- Lets a squeegee blade level itself on a circuit board.
- Datum: axis of an 8 mm cross pin, fixed in a fork.
- Fork: slot 20 mm wide, open at both ends, 70 long along the blade; its roof is 18 above the axis.
- The part must swing freely by at least 6 degrees each way, then stop on the fork.
- Blade holder: 280 long, hangs below. Its rib, 9.9 thick, fills one side of the middle plane up to 47 under the axis. Its shoulder, on the other side, pushes up at 68 under the axis. Four M5 threads in the rib, 46 apart, lie 57 under the axis.
- Blade force 74 N, 344 N if the air regulator is left open.
- Solder paste and solvent wipes. 200 a year.

The blade's push should not go through screws. The lower edge, 68 mm under the pin, therefore rests on the holder's shoulder, and four M5 screws only hold the rib sideways. The rib lies in a rebate that ends 1 mm above it, so the shoulder alone bears. The screw heads are sunk 6 mm. Without their four holes the holder can't be fastened, so these lie over its threads, 57 under the axis, at 23 and 69 to each side of the middle: 5.5 mm through, counterbored 9.5 mm wide and 6 deep from the face opposite the rebate. That leaves 3.9 mm under each head, and an M5 x 12 screw reaches 8.1 mm into the 9.9 mm rib.

The body is 19.8 thick and runs in the 20 mm slot with 0.1 on each side. It is 196 long, which spreads the support over most of the 280 mm holder.

A narrower crown, 62 wide, stands up inside the fork. Its corners touch the roof at 7 degrees, so no separate stop is needed. The 10 mm bore takes a wrapped bush 15 long; 344 N on 8 x 15 mm is 2.9 MPa.

It is milled from 6061. Paste can collect in the four counterbores and in the 1 mm gap above the rib.

The part in build123d (millimetres):

```python
"""Rocker. The corners of its crown stop it on the fork."""

import math
from collections import defaultdict
from build123d import *

FORK, FORK_ROOF, ROCKER_PIN = (35, 70, 46), 14, 32
ROCKER_T, ROCKER_L, ROCKER_TOP, ROCKER_DROP = 20, 196, -18, 68
ROCKER_TILT = 7  # degrees each way
RIB_TOP = -47  # the holder's rib lies in a rebate of the rocker
HOLDER_PITCH, HOLDER_SCREW_Z = 46, -57  # four M5 screws hold the rib
UP = (0, 0, 1)
LEFT = (-1, 0, 0)
RIGHT = (1, 0, 0)
BACK = (0, 1, 0)
CUT = Mode.SUBTRACT
STANDING = (Align.CENTER, Align.CENTER, Align.MIN)


def at(x=0, y=0, z=0, way=UP, across=None):
    """A place whose z axis points along way."""
    return Location(Plane((x, y, z), across or (BACK if abs(Vector(way).X) > 0.01 else RIGHT), way))


def mirrored(half):
    """A whole outline from its right half."""
    return half + [(-p[0], *p[1:]) for p in reversed(half)]


def outline(corners, plane=Plane.XY):
    """A sketch through the corners; a third number rounds that corner."""
    with BuildSketch(plane) as sketch:
        Polygon(*[c[:2] for c in corners], align=None)
        for x, y, radius in (c for c in corners if len(c) == 3):
            fillet(sketch.vertices().sort_by_distance((x, y, 0))[0], radius)
    return sketch.sketch


def block(x, y, z, mode=Mode.ADD):
    """A box; each size is a centred length or a pair of limits."""
    limits = [sorted(v) if isinstance(v, tuple) else (-v / 2, v / 2) for v in (x, y, z)]
    with Locations(tuple(sum(v) / 2 for v in limits)):
        Box(*(b - a for a, b in limits), mode=mode)


def boss(diameter, length, *places, mode=Mode.ADD):
    with Locations(*places or [at()]):
        Cylinder(diameter / 2, length, align=STANDING, mode=mode)


def bore(diameter, depth, *places, lead_in=0):
    boss(diameter, depth, *places, mode=CUT)
    if lead_in:
        with Locations(*places or [at()]):
            Cone(diameter / 2 + lead_in, diameter / 2, lead_in, align=STANDING, mode=CUT)


HOLES = defaultdict(list)  # each piece's hole series, in its own frame; empty here, as the holder's four screw holes are cut directly below


def screw_holes(builder, piece, pilots=True):
    """Cuts the clearance holes, head seats and tapped holes of the piece. A tapped hole that would leave a thin floor goes through."""
    solid, cuts = builder.part.solids()[0], defaultdict(list)
    for hole in HOLES[piece]:
        point, way = Vector(hole.point), Vector(hole.way)
        place, depth = Location(Plane(point, z_dir=way)), hole.depth
        if hole.kind == "countersink":
            with Locations(place):
                Cone(hole.d / 2, hole.d / 2 - depth, depth, align=STANDING, mode=CUT)
            continue
        if hole.kind == "tapped" and pilots:
            pilot, floor = depth + 2 * hole.pitch, 0.3 * hole.d + 1
            if all(solid.is_inside(point + way * reach) for reach in (depth, pilot + floor)):
                cuts[round(hole.d - hole.pitch, 1), pilot].append(place)
            else:
                depth = pilot + floor + hole.d / 2 if solid.is_inside(point + way * depth) else depth
        cuts[hole.d, depth].append(place)
    for (diameter, depth), places in cuts.items():
        bore(diameter, depth, *places)


tilt, tongue = math.radians(ROCKER_TILT), FORK[1] / 2 - 4
crown = (ROCKER_PIN - FORK_ROOF - tongue * math.sin(tilt)) / math.cos(tilt)
with BuildPart() as rocker:
    extrude(outline(mirrored([(ROCKER_L / 2, -ROCKER_DROP), (ROCKER_L / 2, ROCKER_TOP, 4), (tongue, ROCKER_TOP, 8.5), (tongue, crown)]), Plane.YZ), amount=ROCKER_T / 2 - 0.1, both=True)
    block((-ROCKER_T, 0), ROCKER_L, (-ROCKER_DROP, RIB_TOP + 1), CUT)
    bore(10, ROCKER_T, at(ROCKER_T / 2 - 0.1, way=LEFT), lead_in=0.5)
    holder_screws = [at(ROCKER_T / 2 - 0.1, HOLDER_PITCH * k, HOLDER_SCREW_Z, LEFT) for k in (-1.5, -0.5, 0.5, 1.5)]
    bore(5.5, ROCKER_T, *holder_screws)
    bore(9.5, 6, *holder_screws)  # sinks the heads
    screw_holes(rocker, "Rocker")

result = rocker.part
```
